- Carries a riveting machine's saddle along its cross slide. 30 a year.
- Datum: rail plate z = 0; screw along y at x = 0, z = 42; carriage middle y = 0.
- Four guide blocks, 48 × 84, tops at z = 36, centres x ±100, y ±43, M6 threads 8 deep on 35 × 35. The -x pair sets the line.
- Ball nut: body 36 × 40, flange 58 × 10 with flats 44 apart, six M6 on 47.
- Rubber stop, 36 × 8, at the +y end. It meets the screw's bearing cap, 56 across, which by then is 2 mm inside the carriage's end.
- Two saddle spacers on the front, 16 × 170, at x ±182: M8 at y ±45 and ±75, 6 mm dowel at y 18. They are cut to suit.
- Behind: cable arm, M5 at x -159, y ±14; flag, M4 at x -52, y ±60, seat z = 32; sensor pin, M5 through from the front at x 52.
- Load: 5,000 N along x, 280 mm ahead of the block tops.

Plate and nut housing are one piece, milled from a 6061 block in four set-ups, so there is no joint between them to shift.

The section is a T. A plate 380 × 170 rides on the blocks, and a boss 70 wide hangs between them round the nut. The front face is 25 mm from the screw axis. That leaves 7 mm of wall round the 36 bore and makes the plate 31 thick.

The load's overhang puts 5,000 × 249 / 364 = 3,420 N on each spacer. At the outer row of block screws the plate sees about 11 MPa.

A step 4 mm deep at x = -76 locates the -x blocks; its face is also the flag's seat. The sensor pin's hole is repeated at x = -52, where it stays empty and the flag covers it. End recesses, 15 deep for the nut's flange and 10 for the stop, save slide length. The block screws are sunk 8 mm, which leaves 23 of metal under their heads, so an M6 × 30 enters the block by 7.

The model, in build123d:

```python
"""X carriage."""

import math
from dataclasses import dataclass
from build123d import *

UP = Vector(0, 0, 1)
DOWN = Vector(0, 0, -1)
FRONT = Vector(0, -1, 0)
BACK = Vector(0, 1, 0)
SIDES = (-1, 1)
PITCH = {3: 0.5, 4: 0.7, 5: 0.8, 6: 1, 8: 1.25, 10: 1.5, 12: 1.75, 9.73: 0.907}
CORE = {3: 2.5, 4: 3.3, 5: 4.2, 6: 5, 8: 6.8, 10: 8.5, 12: 10.2, 9.73: 8.8}
CLEAR = {3: 3.4, 4: 4.5, 5: 5.5, 6: 6.6, 8: 9, 10: 11, 12: 13.5}
SPOTFACE = {4: 8, 5: 10, 6: 11, 8: 15}
DOWEL_PRESS = 0.02
BEAM_Z = 1231
GUIDES = {20: dict(w=20, h=17.5, screw=5, seat=9, block=(44, 77.5, 30), holes=(32, 36), deep=6),
          25: dict(w=23, h=22, screw=6, seat=13, block=(48, 84, 36), holes=(35, 35), deep=8)}
RAIL_PITCH = 60
DATUM_PIN, DATUM_H = 6, 4  # the rail at -x is pushed against three pins, and its blocks against a step of the carriage
NUT_D = 36
NUT_L = 40
NUT_FLANGE = 10
NUT_CIRCLE = 47
CAP_T = 5
BUFFER_T, OVERTRAVEL, BOSS_W, BOSS_R, SCREW_WAY = 8, 12, 70, 25, 24
RECESS_W, NUT_RECESS, CAP_RECESS = 72, 15, 10  # in the carriage's ends, for the nut's flange and the bearing cap


@dataclass(frozen=True)
class Slide:
    guide: int
    span: float
    height: float
    servo: int
    lead: float
    width: float
    length: float
    blocks: float
    sensor_x: float
    travel: tuple
    home: float

    @property
    def carriage_y(self):
        return -(CAP_T + BUFFER_T - CAP_RECESS + OVERTRAVEL + self.length / 2 + self.travel[1])

    @property
    def far_y(self):
        return self.carriage_y + self.travel[0] - self.length / 2 + NUT_RECESS - NUT_FLANGE - BUFFER_T - OVERTRAVEL

    @property
    def rail(self):
        return self.travel[1] - self.travel[0] + self.length + 2 * OVERTRAVEL

    @property
    def rail_y(self):
        return self.carriage_y + sum(self.travel) / 2

    @property
    def under(self):
        return GUIDES[self.guide]["block"][2]

    @property
    def top(self):
        return self.height + BOSS_R

    @property
    def sensor_ys(self):
        """The limit sensors lie where the buffers meet; they switch about half-way from the end of the travel."""
        return [self.carriage_y + t for t in (self.travel[0] - OVERTRAVEL, self.home, self.travel[1] + OVERTRAVEL)]

    @property
    def datum_x(self):
        return GUIDES[self.guide]["block"][0] / 2 - self.span

    @property
    def datum_pins(self):
        return [(-self.span - (GUIDES[self.guide]["w"] + DATUM_PIN) / 2, self.rail_y + k * (self.rail / 2 - RAIL_PITCH)) for k in (-1, 0, 1)]


X_SLIDE = Slide(guide=25, span=100, height=42, servo=80, lead=10, width=380, length=170, blocks=43, sensor_x=52, travel=(-240, 360), home=-200)
SPACER_T, SPACER_SCREWS, SPACER_DOWEL = 16, (-75, -45, 45, 75), 18
SPACER_X = (X_SLIDE.width - SPACER_T) / 2
CHAIN_ARM_SCREWS = (14, 1390)
FLAG_SCREWS = (-60, 60)
CUT = Mode.SUBTRACT


def spot(at=(0, 0, 0), z=UP, x=None, y=None):
    return Plane(Vector(at), x_dir=x if y is None else y.cross(z), z_dir=z).location


def four(u, v):
    return [(a * u, b * v) for a in SIDES for b in SIDES]


def on_circle(d, angles=(45, 135, 225, 315)):
    return [(d / 2 * math.cos(math.radians(a)), d / 2 * math.sin(math.radians(a))) for a in angles]


def block(xs, ys, zs, mode=Mode.ADD):
    with Locations((min(xs), min(ys), min(zs))):
        Box(*(abs(b - a) for a, b in (xs, ys, zs)), align=Align.MIN, mode=mode)


def rods(points, way, d, length, mode=Mode.ADD):
    with Locations(*[spot(p, way) for p in points]):
        Cylinder(d / 2, length, align=(Align.CENTER, Align.CENTER, Align.MIN), mode=mode)


def cones(points, way, d, length):
    with Locations(*[spot(p, way) for p in points]):
        Cone(d / 2, 0, length, align=(Align.CENTER, Align.CENTER, Align.MIN), mode=CUT)


def drill(points, way, d, depth, blind=False, flat=False):
    rods(points, way, d, depth, CUT)
    if blind and not flat:
        cones([Vector(p) + way * depth for p in points], way, d, 0.3 * d)


def tap(points, way, d, depth, blind=False):
    rods(points, way, d, depth, CUT)
    if blind:
        rods(points, way, CORE[d], depth + 3 * PITCH[d], CUT)
        cones([Vector(p) + way * (depth + 3 * PITCH[d]) for p in points], way, CORE[d], 0.3 * CORE[d])


def ream(points, way, d, depth, blind=False):
    rods(points, way, d, depth, CUT)
    if blind:
        pilot = round(d) - 0.2
        rods(points, way, pilot, depth + 1, CUT)
        cones([Vector(p) + way * (depth + 1) for p in points], way, pilot, 0.3 * pilot)


def counterbore(points, way, screw, depth, sunk):
    rods(points, way, CLEAR[screw], depth, CUT)
    rods(points, way, SPOTFACE[screw], sunk, CUT)


def block_holes(size):
    return four(*(h / 2 for h in GUIDES[size]["holes"]))


NUT_SCREWS = on_circle(NUT_CIRCLE, (0, 45, 135, 180, 225, 315))


def stepped_bore(at, way, steps):
    """Bores (diameter, depth) on one axis, the mouth chamfered."""
    for d, depth in steps:
        rods([at], way, d, depth, CUT)
    with Locations(spot(at, way)):
        Cone(steps[0][0] / 2 + 0.5, steps[0][0] / 2, 0.5, align=(Align.CENTER, Align.CENTER, Align.MIN), mode=CUT)


def carriage_screws(slide):
    return [(u + x, v + y) for u, v in four(slide.span, slide.blocks) for x, y in block_holes(slide.guide)]


def carriage_grip(slide):
    """The metal under the heads of the block screws, and the screws' length."""
    deep = GUIDES[slide.guide]["deep"] - 1
    length = 5 * ((slide.top - slide.under - 7 + deep) // 5)
    return length - deep, int(length)


def carriage(slide):
    """A T: the plate rides on the four blocks, and the boss under it holds the ball nut."""
    half, thick, sunk = slide.length / 2, slide.top - slide.under, slide.top - slide.under - carriage_grip(slide)[0]
    nut_y, buffer_y, low = NUT_RECESS - half, half - CAP_RECESS, slide.height - BOSS_R
    block((-slide.width / 2, slide.width / 2), (-half, half), (slide.under, slide.top))
    block((-BOSS_W / 2, BOSS_W / 2), (-half, half), (low, slide.under))
    block((slide.datum_x, -BOSS_W / 2), (-half, half), (slide.under - DATUM_H, slide.under))
    for ys in ((-half, nut_y), (buffer_y, half)):
        block((-RECESS_W / 2, RECESS_W / 2), ys, (low, slide.top), CUT)
    stepped_bore((0, nut_y, slide.height), BACK, [(NUT_D, NUT_L + 2)])
    drill([(0, buffer_y, slide.height)], FRONT, SCREW_WAY, buffer_y - nut_y - NUT_L - 2)
    tap([(x, nut_y, slide.height + z) for x, z in NUT_SCREWS], BACK, 6, 12, blind=True)
    counterbore([(x, y, slide.top) for x, y in carriage_screws(slide)], DOWN, GUIDES[slide.guide]["screw"], thick, sunk)
    counterbore([(s * slide.sensor_x, 0, slide.top) for s in SIDES], DOWN, 5, thick + DATUM_H, thick - 20)


thick = X_SLIDE.top - X_SLIDE.under
with BuildPart() as part:
    carriage(X_SLIDE)
    tap([(s * SPACER_X, y, X_SLIDE.top) for s in SIDES for y in SPACER_SCREWS], DOWN, 8, thick)
    ream([(s * SPACER_X, SPACER_DOWEL, X_SLIDE.top) for s in SIDES], DOWN, 6 - DOWEL_PRESS, 10, blind=True)
    tap([(BEAM_Z - CHAIN_ARM_SCREWS[1], s * CHAIN_ARM_SCREWS[0], X_SLIDE.under) for s in SIDES], UP, 5, 12, blind=True)
    tap([(-X_SLIDE.sensor_x, y, X_SLIDE.under - DATUM_H) for y in FLAG_SCREWS], UP, 4, 8, blind=True)

result = part.part
```
